The steel outlet pipe of a slurry pump, 100 mm outside and 84 mm in bore, ends square and has to be joined to a flow meter by this part. The meter has a DN100 PN16 flange: 220 mm outside, 20 mm thick, 100 mm bore, with eight 18 mm holes on a 180 mm circle, the first 22.5° off the centre line, and a 2 mm full-face gasket with a 115 mm bore. The joint sees 6 bar of sandy water, must come apart with one spanner from the meter's side, and is made 12 times a year.

The meter settles the outside and the bolt circle; what remains is the bore, the thickness and how the bolts hold. Eight M16 threads go straight through the plate, so no nuts have to be held behind it. At 20 mm thick, an M16 x 40 bolt engages about 18 mm after the meter's flange and the squeezed gasket, more than its own diameter. The load is small: 6 bar on 115 mm is 6.2 kN, or 0.8 kN a bolt.

The bore is 90 mm. The pipe butts against the back and overlaps the plate by 5 mm all round for its weld. The passage widens from 84 to 90 to 100 mm along the flow, so no edge faces the sand.

S235 welds easily and is strong enough. The blank is laser-cut, then drilled and tapped.

CAD program (FreeCAD, mm):

```python
"""Delivery flange."""

import math

import FreeCAD as App
import Part
from FreeCAD import Vector

FLANGE_D, FLANGE_T, FLANGE_BOLT_R, FLANGE_BOLTS = 220, 20, 90, 8  # EN 1092 DN100 PN16
OUTLET_BORE = 100


def evenly(count, start=0):
    return [start + 360 * k / count for k in range(count)]


def around(r, angles, z=0):
    return [Vector(r * math.cos(math.radians(a)), r * math.sin(math.radians(a)), z) for a in angles]


def ring(outside, inside, height):
    return Part.makeCylinder(outside / 2, height).cut(Part.makeCylinder(inside / 2, height))


def drill(shape, places, d, depth):
    """Holes that go in along -z of each place."""
    return shape.cut([Part.makeCylinder(d / 2, depth, p, Vector(0, 0, -1)) for p in places])


bore = OUTLET_BORE - 10
hole = 16
thickness = FLANGE_T

plate = ring(FLANGE_D, bore, thickness)
plate = drill(plate, around(FLANGE_BOLT_R, evenly(FLANGE_BOLTS, 22.5), thickness), hole, thickness)

result = plate
Part.show(result)
```
